- Holds the top of one landing leg on a drone's side.
- Datum: centre of the four mounting threads on the fuselage face; x outward, y forward, z up.
- Fuselage face: 44 mm wide, 43 mm high; M4 threads at y ±17.5, z ±14.75, reached with a straight driver from outside.
- Leg end: two flats 17.94 mm apart, centred on y = 0.
- Two hardened 4 mm dowels, 26 mm long, go through it along y without play, at x 23.1, z +1.1 and x 13.25, z -0.6. This leans the leg 10 degrees.
- Worst landing: 500 N upward on the skid, at x 85, y 114.5.
- Outdoors.
- 240 a year.

The skid's load acts far ahead of the leg, so it twists the bracket: 500 N x 114.5 mm = 57 N m. A fork takes this as a pair of forces, one ear up and one down.

The ears are 4 mm thick and 18 mm high at the root. The loaded one sees about 57 N m there, with its share of the sideways lever. Over 216 mm3 that is 265 MPa in bending; with all loads combined I estimate 340, still to be tested. 7075-T6 yields at about 500 MPa, while 6061-T6 would yield. At 240 a year it is milled from solid.

The ears stand 18 mm apart and end flush with the dowels, 26 mm over the outside. Holes of 3.98 mm grip the dowels.

The 4 mm plate is waisted between its screw lugs. The screws lie beside the fork: a 7.6 mm head clears the ear by 0.7 mm, so a straight driver reaches it.

The model, in build123d:

```python
"""Leg bracket, in its place on the drone. The origin is on the floor under the drone's centre; the brief's datum lies at x 66, y 0, z 394.75."""

import math
from build123d import *

LEG_PAD_X, LEG_PAD_HALF = 66, 22
DOWEL_PRESS = 0.02
SKID_X = 151
SKID_Z = 16
SPLAY = 10
LEG_TOP_Z = 395
LEG_DOWEL_PITCH = 10
LEG_FORK = 9
LEG_L = (LEG_TOP_Z - SKID_Z) / math.cos(math.radians(SPLAY))
BRACKET_T, FORK_HALF, BRACKET_Z, BRACKET_X1, LEG_DOWEL = 4, 13, (375, 414.5), 97, 4
BRACKET_SCREWS = [(sy * 17.5, z) for sy in (1, -1) for z in (380, 409.5)]  # beside the fork, in reach of a straight driver
HANG = (Align.CENTER, Align.CENTER, Align.MAX)
CUT = Mode.SUBTRACT
X, Y, Z = Vector(1, 0, 0), Vector(0, 1, 0), Vector(0, 0, 1)
CLEAR = {2: 2.4, 2.5: 2.9, 3: 3.4, 4: 4.5}


def polar(r, angle):
    return r * math.cos(math.radians(angle)), r * math.sin(math.radians(angle))


def spun(x, y, angle):
    c, s = polar(1, angle)
    return x * c - y * s, x * s + y * c


def mirrored(half):
    """An outline from its +x half."""
    return [*half, *((-p[0], *p[1:]) for p in reversed(half) if p[0])]


def outline(points):
    """A face within corners (x, y) or (x, y, radius)."""
    corners = []
    for before, here, after in zip(points[-1:] + points[:-1], points, points[1:] + points[:1]):
        p, r = Vector(*here[:2]), here[2] if len(here) > 2 else 0
        a, b = (Vector(*before[:2]) - p).normalized(), (Vector(*after[:2]) - p).normalized()
        half = math.radians(a.get_angle(b)) / 2
        corners.append((p + a * r / math.tan(half), p + (a + b).normalized() * (r / math.sin(half) - r), p + b * r / math.tan(half)) if r else (p,))
    edges = []
    for corner, following in zip(corners, corners[1:] + corners[:1]):
        if len(corner) == 3:
            edges.append(Edge.make_three_point_arc(*corner))
        if (following[0] - corner[-1]).length > 1e-6:
            edges.append(Edge.make_line(corner[-1], following[0]))
    return Face(Wire(edges))


def prism(sketch, axis, start, end, mode=Mode.ADD):
    """Extrudes a sketch in (x, y) along Z, in (x, z) along Y, or in (y, z) along X."""
    plane = {Z: Plane.XY.offset(start), Y: Plane.XZ.offset(-start), X: Plane.YZ.offset(start)}[axis]
    extrude(plane * sketch, end - start, dir=axis, mode=mode)


def facing(axis, level, points):
    """Places on the face at that level of an axis, each with its z out of the face along the axis."""
    spot = lambda a, b: (level, a, b) if axis.X else (a, level, b) if axis.Y else (a, b, level)
    return [Location(Plane(spot(*p), x_dir=Y if axis.X else X, z_dir=axis)) for p in points]


def holes(places, d, depth, lead=0):
    with Locations(*places):
        Cylinder(d / 2, depth, align=HANG, mode=CUT)
        if lead:
            Cone(d / 2, d / 2 + lead, lead, align=HANG, mode=CUT)


LEG_DOWELS = [(sx * LEG_DOWEL_PITCH / 2, LEG_L) for sx in (1, -1)]  # pressed through fork and socket, so that the leg has no play
FORK_HOLES = [(SKID_X + spun(x, z, SPLAY)[0], SKID_Z + spun(x, z, SPLAY)[1]) for x, z in LEG_DOWELS]

back, (z0, z1), half = LEG_PAD_X + BRACKET_T, BRACKET_Z, LEG_PAD_HALF
with BuildPart() as bracket:
    prism(outline(mirrored([(half, z0, 3), (half, z0 + 9.5, 3), (FORK_HALF + 0.5, z0 + 10.5, 4.2), (FORK_HALF + 0.5, z1 - 10.5, 4.2), (half, z1 - 9.5, 3), (half, z1, 3)])), X, LEG_PAD_X, back)
    for sy in (1, -1):
        prism(outline([(back, LEG_TOP_Z - 9), (back + 8, LEG_TOP_Z - 9), (BRACKET_X1, LEG_TOP_Z - 5, 2), (BRACKET_X1, LEG_TOP_Z + 7, 2), (back + 8, LEG_TOP_Z + 9), (back, LEG_TOP_Z + 9)]), Y, sy * LEG_FORK, sy * FORK_HALF)
    holes(facing(X, back, BRACKET_SCREWS), CLEAR[4], BRACKET_T)
    holes(facing(Y, FORK_HALF, FORK_HOLES), LEG_DOWEL - DOWEL_PRESS, 2 * FORK_HALF)

result = bracket.part
```
